Pesticide is poured into a drone's 10 litre tank through this neck, which must never leak. The tank is HDPE with a 3 mm wall and a 70.1 mm hole in a flat face; take that face as datum. A screw cap with an M76 × 3 internal thread closes the neck. With the cap tight, its flat gasket lies at 26 mm, and its thread spans 10.6 to 21.6 mm. A strainer basket, 59.6 mm across with a 63.6 mm rim 3 mm high, hangs in the neck and must lift out for cleaning. We make 300 craft a year.

A joint that can't leak is a welded one, and polyethylene welds only to its own kind, so the neck is HDPE too. At 300 a year I turn it from thick tube instead of paying for a mould whose threaded cavity opens in slides.

A 70 mm spigot enters the hole by the wall's 3 mm and centres the neck. An 88 mm flange, 4 mm thick, is spin-welded to the tank's face. The M76 × 3 thread runs from 10 mm to the top at 26 mm, with a relief below it where the tool runs out.

Inside, the bore is 60 mm up to 22 mm and 64 mm above that. The step carries the strainer's rim, whose top ends 1 mm below the mouth. The gasket therefore presses on the neck's own lip, 4 mm wide, and not on the basket.

The part in FreeCAD (millimetres):

```python
"""Filler neck."""

import FreeCAD as App
import Part
from FreeCAD import Vector

LEAD_IN = 0.5  # chamfer at the spigot's end
TANK_WALL = 3
NECK_THREAD = 76
NECK_BORE = 64
NECK_FLANGE = 88
NECK_FLANGE_T = 4
NECK_H = 26
NECK_SPIGOT = 70
LEDGE_BORE = 60
LEDGE_Z = 22


def half_section(points):
    """The outline (radius, z) of a turned piece, ready to revolve."""
    corners = [Vector(r, 0, z) for r, z in points]
    return Part.Face(Part.makePolygon(corners + corners[:1]))


NECK_RELIEF = 6
NECK_PROFILE = [(NECK_SPIGOT / 2 - LEAD_IN, -TANK_WALL), (NECK_SPIGOT / 2, LEAD_IN - TANK_WALL), (NECK_SPIGOT / 2, 0), (NECK_FLANGE / 2, 0), (NECK_FLANGE / 2, NECK_FLANGE_T), (NECK_THREAD / 2 - 2, NECK_FLANGE_T),
                (NECK_THREAD / 2 - 2, NECK_FLANGE_T + NECK_RELIEF), (NECK_THREAD / 2, NECK_FLANGE_T + NECK_RELIEF), (NECK_THREAD / 2, NECK_H - 2), (NECK_THREAD / 2 - 2, NECK_H)]
NECK_LEDGE = [(NECK_BORE / 2, NECK_H), (NECK_BORE / 2, LEDGE_Z), (LEDGE_BORE / 2, LEDGE_Z)]

section = half_section([(LEDGE_BORE / 2, -TANK_WALL), *NECK_PROFILE, *NECK_LEDGE])

result = section.revolve(Vector(0, 0, 0), Vector(0, 0, 1), 360)
Part.show(result)
```
